Leads and hoses in a laser cutter's bed, single or in bundles up to about 15 mm thick, have to be held every 150 mm or closer along straight runs of some 1.1 m. They follow plain steel faces that offer nothing to tie them to: the top and the underside of a fume duct, the latter 80 mm above the shop floor, and the underside of a bed wall. Sparks and metal dust are about, the lines do not move, and three runs a machine make 360 pieces a year.

Cable ties are the quickest hold, but a tie needs to get round something, and a flat face gives it no way behind. So I stand a strip on edge and weld its foot to the face. Both its sides stay open, and the tie loops through.

The strip is 3 mm S235, 1160 mm long and 32 mm high, laser-cut with all its slots in one go. Under the duct it still leaves 48 mm to the floor.

Nine pairs of slots follow at 140 mm, inside the 150 mm asked. Each slot is 10 x 4 mm, and the 6 mm web between the two takes the tie. The pairs are centred 18 mm up, so a 15 mm bundle lies about 10 mm clear of the welded foot and does not stick out past the top edge.

The two free corners have a 5 mm radius, so they don't cut a lead or a hand.

The part in build123d (millimetres):

```python
"""Tie rail."""

from build123d import *

TIE_SLOT = (10, 4, 10)
TIE_RAIL_T = 3
TIE_RAIL_H = 32
TIE_PITCH = 140
RAIL_TIES = 9
X = Vector(1, 0, 0)
Y = Vector(0, 1, 0)
SIDES = (-1, 1)  # the two slots of a pair: upper, lower
ADD, CUT = Mode.ADD, Mode.SUBTRACT


def frame(origin, z_dir, x_dir=None):
    return Location(Plane(origin=origin, x_dir=x_dir, z_dir=z_dir))


def within(outer, inner):
    return [a * b for a in outer for b in inner]


def about(middle, size):
    return (middle - size / 2, middle + size / 2)


def spaced(length, pitch):
    count = int(length // pitch)
    return [(k - (count - 1) / 2) * pitch for k in range(count)]


def rail_ties(count=RAIL_TIES):
    return [frame((x, TIE_RAIL_T / 2, TIE_RAIL_H / 2 + 2), Y, X) for x in spaced(count * TIE_PITCH, TIE_PITCH)]


def plane_at(axis, at):
    """The sketch plane across an axis; its coordinates are (y, z), (x, z) or (x, y)."""
    return Plane.YZ.offset(at) if axis == X else Plane.XZ.offset(-at) if axis == Y else Plane.XY.offset(at)


def prism(axis, points, span, mode=ADD):
    """An outline extruded along an axis; a third number rounds that corner."""
    turn = sum(a[0] * b[1] - a[1] * b[0] for a, b in zip(points, [*points[1:], points[0]]))
    with BuildSketch(plane_at(axis, span[0])) as outline:
        Polygon(*[p[:2] for p in (points if turn > 0 else points[::-1])], align=None)
        for u, v, radius in (p for p in points if len(p) == 3):
            fillet(outline.vertices().sort_by_distance((u, v, 0))[0], radius)
    extrude(outline.sketch, amount=span[1] - span[0], dir=axis, mode=mode)


def oblong(us, vs, *radius):
    return [(us[0], vs[0], *radius), (us[1], vs[0], *radius), (us[1], vs[1], *radius), (us[0], vs[1], *radius)]


def slots(places, length, width, depth):
    with BuildSketch(*[Plane(p) for p in places]) as outline:
        SlotOverall(length, width)
    extrude(outline.sketch, amount=-depth, mode=CUT)


def tie_slots(places, t):
    length, width, pitch = TIE_SLOT
    more = max(t - width, 0)
    slots(within(places, [Pos(0, s * (pitch + more) / 2, 0) for s in SIDES]), max(length, 2 * more), width + more, t)


count = RAIL_TIES

with BuildPart() as strip:  # welded on edge
    prism(Y, [(x, z, *[5] * (z > 0)) for x, z in oblong(about(0, (count - 1) * TIE_PITCH + 40), (0, TIE_RAIL_H))], about(0, TIE_RAIL_T))
    tie_slots(rail_ties(count), TIE_RAIL_T)

result = strip.part
```
